One pivot pin serves 39 joints in each hand exoskeleton, so we use 468 a year. At every joint a fork straddles an eye 4 mm thick. The fork's cheeks are 2.5 mm thick with 4.5 mm between them, 9.5 mm over all. All bores are 3.1 mm, with a 0.3 mm chamfer at each mouth.

The pin goes in from one side and must come out again for service. The fork must not be pinched, or the joint gets stiff.

The worst joint puts 50 N on the eye when its servo stalls. The parts on the pin are plastic, turn slowly and run dry indoors.

A 3 mm shank leaves 0.1 mm in the bores. The eye loads it in the middle and the cheeks hold it outside: 25 N × 2.5 mm = 63 N mm, or about 24 MPa in bending. Acetal bears that, and slides well on plastic without grease.

An E-clip DIN 6799 2.3 holds the pin and comes off for service. Its groove is only 0.35 mm deep, less than the width of one printed line. So the pin is turned from rod, grooved and parted off, which needs no tool of its own.

The head is 4.8 mm across, to cover the 3.7 mm chamfered mouth of the bore, and 1.2 mm high. The groove starts 0.15 mm beyond the fork, so the clip never clamps it. Another 1.2 mm of pin beyond the groove backs the clip, which makes 12.7 mm in all. Both ends are chamfered 0.4 mm.

CAD program (build123d, mm):

```python
"""Short pin."""

from build123d import *

PIN_D = 3
HEAD_D, HEAD_H, PIN_CHAMFER = 4.8, 1.2, 0.4
CLIP = (2.3, 6, 0.6)  # E-clip DIN 6799 2.3 at a pin's far end: groove, outside, thickness
CLIP_GAP, GROOVE_W, PIN_END = 0.15, 0.65, 1.2  # from the fork to the groove; the groove; the pin beyond it
NARROW = (2.25, 4.75)  # inner and outer face of a cheek beside a tongue


def layer(sketch, low, high, edge=0.0):
    """A sketch raised between two heights, with chamfered edges."""
    with BuildPart() as plate:
        extrude(Pos(0, 0, low) * sketch, amount=high - low, dir=(0, 0, 1))
        if edge:
            levels = plate.edges().group_by(Axis.Z)
            chamfer(levels[0] + levels[-1], edge)
    return plate.part


def disc(at, d):
    with BuildSketch() as outline:
        with Locations(Vector(at)):
            Circle(d / 2)
    return outline.sketch


half = NARROW[1]

groove = -half - CLIP_GAP
with BuildPart() as pin:
    add([layer(disc((0, 0), HEAD_D), half, half + HEAD_H), layer(disc((0, 0), PIN_D), groove - GROOVE_W - PIN_END, half)])
    chamfer(pin.edges().group_by(Axis.Z)[0] + pin.edges().group_by(Axis.Z)[-1], PIN_CHAMFER)
    with BuildSketch(Plane.XY.offset(groove)):
        Circle(PIN_D)
        Circle(CLIP[0] / 2, mode=Mode.SUBTRACT)
    extrude(amount=-GROOVE_W, mode=Mode.SUBTRACT)

result = pin.part
```
